Behind the sludge intake of an underwater crawler, a flat duct leads to a pump on its roof, and this part closes the duct's sides and rear; 60 are needed a year. From the intake's auger axis, x forward along the roof and z square to it, the roof's underside is at z = 112, the floor's top is at z = 0 at x = -155 and rises 7° to the rear, and the side walls carry on from two plates whose inner faces are 225 mm either side of the middle at x = -155. The pump's 100 mm inlet is centred at x = -246 and its rearmost screw is at x = -377; from x = -240 back the duct swings down between tracks 370 mm apart, and it may end no farther back than x = -410, 10 mm short of the crawler's hull with the intake right down. At 10 m depth a blocked intake can leave 2 bar pressing from outside.

The duct has to shrink from 450 mm wide to something that fits between the tracks, so the sides run in at about 32° to a rear wall 156 mm wide inside. At x = -240 the outside is then 177 mm from the middle, 8 clear of each track.

The rear wall's inside is at x = -393. That encloses the pump's inlet and lies 16 mm behind its last screw, so the roof is held right round the pump.

Sides and rear are one strip of 4 mm S355, laser-cut and folded at two corners with 4 mm inside radii. Three plates would need two more welds in the stream. The lower edge is cut to the floor's slope: the wall is about 112 mm high in front and 82 at the rear.

With 2 bar outside, the tallest part sees 0.5 × 0.2 × 112² / 4² = 78 MPa between roof and floor, which leaves metal for sand to wear.

The part in CadQuery (millimetres):

```python
"""Duct wall."""

import math
import cadquery as cq

WALL, BEND = 4, 4  # body sheet and its inside bend radius
LIFT_Y = 210
ARM_GAP = 30
ARM_Y = LIFT_Y + ARM_GAP / 2  # inner face of the plates that the side walls carry on from
DECK_Z, CREASE_X, DUCT_REAR, DUCT_REAR_W, DUCT_FLOOR, DUCT_SLOPE = 112, -155, -393, 78, 0, 7


def floor_z(x):
    """The wall's lower edge, 0.5 above the duct's floor, which rises toward the rear."""
    slope = math.radians(DUCT_SLOPE)
    return DUCT_FLOOR + (CREASE_X - x) * math.tan(slope) + 0.5 / math.cos(slope)


lean = math.atan2(ARM_Y - DUCT_REAR_W, CREASE_X - DUCT_REAR)  # of the side wall, from the x axis
setback = BEND * math.tan((math.pi / 2 - lean) / 2)  # from the corner to where the bend starts
bend_x, bend_y = DUCT_REAR + BEND, DUCT_REAR_W - setback
side_end = math.pi / 2 + lean
middle = (side_end + math.pi) / 2


def on_bend(radius, angle):
    """A point on the bend, seen from above."""
    return bend_x + radius * math.cos(angle), bend_y + radius * math.sin(angle)


# half of the rear wall, with its bend
rear_z = floor_z(DUCT_REAR)
rear = (
    cq.Workplane("XY", origin=(0, 0, rear_z))
    .moveTo(DUCT_REAR, 0)
    .lineTo(DUCT_REAR, bend_y)
    .threePointArc(on_bend(BEND, middle), on_bend(BEND, side_end))
    .lineTo(*on_bend(BEND + WALL, side_end))
    .threePointArc(on_bend(BEND + WALL, middle), (DUCT_REAR - WALL, bend_y))
    .lineTo(DUCT_REAR - WALL, 0)
    .close()
    .extrude(DECK_Z - rear_z)
)

# side wall, drawn on its inner face from the corner with the rear wall
front = CREASE_X - 0.1
length = (front - DUCT_REAR) / math.cos(lean)
inner_face = cq.Plane(
    origin=(DUCT_REAR, DUCT_REAR_W, 0),
    xDir=(math.cos(lean), math.sin(lean), 0),
    normal=(math.sin(lean), -math.cos(lean), 0),
)
side = (
    cq.Workplane(inner_face)
    .polyline([
        (setback, floor_z(DUCT_REAR + setback * math.cos(lean))),
        (length, floor_z(front)),
        (length, DECK_Z),
        (setback, DECK_Z),
    ])
    .close()
    .extrude(-WALL)
)

result = rear.union(side).mirror("XZ", union=True)
```
